Each rear wheel of a robotic mower is driven by a gearmotor inside a plastic tub, and this part holds the gearmotor to the tub's side wall and keeps water out round the shaft.

All distances run outward from the gearbox's face. The gearbox has a pilot of 27.9 mm, 2 mm high, four M4 holes on 35 mm and a 12 mm shaft. The tub's seat lies at 8 mm, with an opening of 48.5 mm, a recess for a 48 × 2 O-ring and four screw bosses for 4.8 mm screws on 66 mm, turned 45° from the M4 holes. The wheel's hub begins at 38 mm. The shaft needs a 12 × 28 × 8 bearing and a 12 × 22 × 7 lip seal. The wheel puts 80 N on the shaft at 59 mm, and the motor up to 15 N m. Wet and muddy; 6,000 a year.

Bearing, seal, gearbox pilot and tub opening must share one axis, so I turn the piece from 6061 bar. One bore of 28 mm takes the gearbox's pilot at its mouth and the bearing at its floor, from 14 to 22 mm, which lines them up without a second fit. The seal has its own seat in a slim snout from the wheel's side, and the snout ends at 33 mm, 5 mm short of the hub.

A 48 mm spigot enters the tub, and a plate of 78 mm, 6 mm thick, closes on the O-ring. The peak torque puts 15 / (4 × 0.033) = 114 N across each flange screw, which the plastic bosses can carry. The M4 screws pass through the 45 mm nose beside the snout. Only 1.3 mm of metal remains between their holes and the bearing bore, so those holes must be drilled true. They also lead from the wet side into the tub, inside the O-ring, so each M4 screw takes a bonded seal of 4.1 × 7 × 1 mm under its head.

The model, in FreeCAD:

```python
"""Drive flange."""

import math
import FreeCAD as App
import Part
from FreeCAD import Vector

CLEAR = {3: 3.4, 3.5: 4, 4: 4.5, 4.2: 4.8, 4.8: 5.5, 5: 5.5, 6: 6.6, 8: 8.5}
GEAR_PCD = 35
FLANGE_D, FLANGE_PCD, SPIGOT_D, FLANGE_WAY, FLANGE_Z = 78, 66, 48, 20, (8, 14, 24, 33)  # flange: seat, plate, nose, snout
WHEEL_BEARING, LIP_SEAL = (12, 28, 8), (12, 22, 7)


def polar(radius, degrees, z=0):
    return Vector(radius * math.cos(math.radians(degrees)), radius * math.sin(math.radians(degrees)), z)


def circle_of(radius, count, z=0, first=0):
    return [polar(radius, first + 360 / count * k, z) for k in range(count)]


def rod(d, long, at=Vector(0, 0, 0)):
    return Part.makeCylinder(d / 2, long, at)


def turned(*outline):
    """The solid that an outline of (radius, z) sweeps round z."""
    points = [Vector(radius, 0, z) for radius, z in outline]
    face = Part.Face(Part.makePolygon(points + points[:1]))
    return face.revolve(Vector(0, 0, 0), Vector(0, 0, 1), 360)


def flange_outlines():
    """Spigot and bearing seat from the gearbox's side, snout and seal seat from the wheel's side."""
    (seat, plate, nose, snout), r, spigot, bearing, seal = FLANGE_Z, FLANGE_D / 2, SPIGOT_D / 2, WHEEL_BEARING[1] / 2 - 0.01, LIP_SEAL[1] / 2  # the bearing's seat is N7
    floor, lip, way = nose - 2, snout - LIP_SEAL[2] - 0.5, FLANGE_WAY / 2
    return ([(spigot - 1, 0), (spigot, 1), (spigot, seat), (r - 0.5, seat), (r, seat + 0.5), (r, plate - 0.5)], [(bearing + 0.5, 0), (bearing, 0.5), (bearing, floor), (way, floor), (way, lip)],
            [(seal + 2, snout), (seal + 2.5, snout - 0.5), (seal + 2.5, nose), (spigot - 2, nose), (spigot - 1.5, nose - 0.5), (spigot - 1.5, plate), (r - 0.5, plate), (r, plate - 0.5)],
            [(seal + 0.5, snout), (seal, snout - 0.5), (seal, lip), (way, lip)])


(_, plate, nose, _), (spigot, bearing_seat, snout, seal_seat) = FLANGE_Z, flange_outlines()
flange = turned(*spigot, *snout[-2::-1], *seal_seat, *bearing_seat[-2::-1])
flange = flange.cut([rod(CLEAR[4], nose, at) for at in circle_of(GEAR_PCD / 2, 4)] + [rod(CLEAR[4.8], plate, at) for at in circle_of(FLANGE_PCD / 2, 4, first=45)])

result = flange
Part.show(result)
```
